- Keeps dust and splashed water out of a turning robot joint. 4,500 a year.
- It lies over a slit plastic ring, 116 mm outside, that reaches from the next link's rim (height 0) to 5.2 mm. It should draw the 0.5 mm slit shut.
- Above that is the joint's metal neck, also 116 mm, from 5.35 mm. A groove starts at 5.65 mm, slopes in at 45° to 114.6 mm across, and ends at 6.85 mm against the housing, 118 mm across.
- It turns with the neck and must stay clear of the rim, which moves at up to 30 rpm.
- For repairs it is pushed back onto the 118 mm housing by hand, then returned to its place.
- Some gear grease may reach it.

It has to stretch by hand, grip two surfaces and stay put without glue. Moulded NBR does this and stands grease.

The bore is moulded at 115.2 mm, so it is stretched by 0.8 mm on the 116 mm seats. That light grip closes the slit in the plastic ring, but it would not reliably stop the band from creeping along. A bead at the housing end therefore snaps into the neck's groove. It is 0.7 mm deep and 1.2 mm high, with a 45° flank to match the groove.

Pushed back onto the housing, the bead stretches from 113.8 to 118 mm, under 4%, which is easy for rubber.

The band is 4.85 mm high. With its top against the housing, its lower edge ends 2 mm above the turning rim, so only the plastic ring rubs there. The wall is 1.4 mm, which brings the outside close to the housing's.

The model, in OpenSCAD:

```openscad
// Large flat ring. A band that is stretched on over the slide ring, with a bead that snaps into the neck's groove; its bore is drawn as moulded. Here z = 0 is the band's lower edge, 2 mm above the next link's rim.

$fn = 360;

SHOULDER_OFFSET = 135.85;  // axis 1 to the upper arm
barrel_d = 118;
side_x = 63.5;
lip_t = 7;
mouth_z = -61;
PALE_BAND = 2;
RING_T = 1;
RING_STRETCH = 0.8;
NECK_H = 2.5;
RING_GROOVE_W = 1.2;
RING_GROOVE_DEPTH = 0.7;

out_z = side_x - SHOULDER_OFFSET;
neck_top = mouth_z + NECK_H - out_z;

// Half section of a round piece from [diameter, z] corners.
module section(corners) {
    polygon([for (c = corners) [c[0] / 2, c[1]]]);
}

bore = barrel_d - 2 * RING_T - RING_STRETCH;
top = neck_top - lip_t - PALE_BAND;
bead_d = bore - 2 * RING_GROOVE_DEPTH;
bead_z = top - RING_GROOVE_W;

rotate_extrude()
    section([
        [bore, 0],
        [barrel_d, 0],
        [barrel_d, top],
        [bead_d, top],
        [bead_d, bead_z + RING_GROOVE_DEPTH],
        [bore, bead_z]
    ]);
```
